The belt guard on an engine-driven pump has a 2 mm sheet rim standing square on a steel mounting plate. Two small holders on that plate must each take one M5 × 8 button screw through the rim, so the guard comes off with a key.

Take the plate's face as datum. The screw's axis is 16 mm from it and the rim is 40 mm deep. One holder stands at a straight run of the rim, the other at its round end, where the inner face has a radius of 70 mm. At the round end, the tighter place, the running belt passes 23 mm inside the rim's inner face, or 17.8 mm once it has been tightened as far as the pump's slots allow, and nothing may come within 10 mm of it. Allow 0.4 mm between holder and rim for fitting error. Someone may lean on the rim with 200 N at the screw. The engine shakes it at 60 Hz, in humid air. 60 a year.

A loose nut inside a belt guard could fall into the belt, so the thread is in the tab itself. It is a flat piece of S235, 14 × 24 × 6 mm, laser-cut, tapped M5 and welded to the mounting plate by its square end. The weld, 3 mm in the throat, runs along the inner face and the two narrow sides and stops 1 mm short of the outer face, where a bead would stand in the rim's way.

The thickness comes from the screw. Of its 8 mm, 2 pass the rim and 0.4 the gap, so 5.6 mm engage, seven turns, and the tip stays inside the tab.

At the round end that gap is not enough: 0.4 mm at the screw would leave only 0.05 mm at the flat tab's long edges. This tab is therefore welded 0.8 mm inside the rim, measured at the screw, which leaves 0.45 mm at the edges; 5.2 mm of the screw engage, six and a half turns. From the rim's inner face it reaches 6.8 mm inward, which leaves 16.2 mm to the belt, and 11 mm once the belt is fully tightened. The weld on its inner face stands 4.2 mm further inward, but only at the plate; the belt's near edge runs 11 mm from the plate, so 12.6 mm remain between weld and tightened belt.

Leaning on the rim bends the tab at its weld: 200 N × 16 mm / 84 mm³ = 38 MPa, low for S235. The weld itself, on three sides, has 77 mm³ and sees 41 MPa, which is low too. The free end runs 8 mm past the screw and has rounded corners. Thread lock keeps the screw from shaking loose, and the tab is painted with the plate against the humid air, its thread plugged meanwhile.

CAD program (CadQuery, mm):

```python
"""Guard tab. Its origin lies on the screw's axis, in the face towards the rim; the mounting plate's face is x = 16.

It is welded 0.4 mm inside the rim at the straight run and 0.8 mm at the round end, with no bead on the face towards the rim.
"""

import cadquery as cq


GUARD_TAB, GUARD_SCREW_U = (14, 24, 6), 16


def make_guard_tab():
    wide, long, t = GUARD_TAB
    return (
        cq.Workplane("XY")
        .box(long, wide, t, centered=(False, True, False))
        .translate((GUARD_SCREW_U - long, 0, -t))
        .edges("|Z and <X")
        .fillet(4)
        .faces(">Z")
        .workplane(origin=(0, 0, 0))
        .hole(5)
    )


result = make_guard_tab()
```
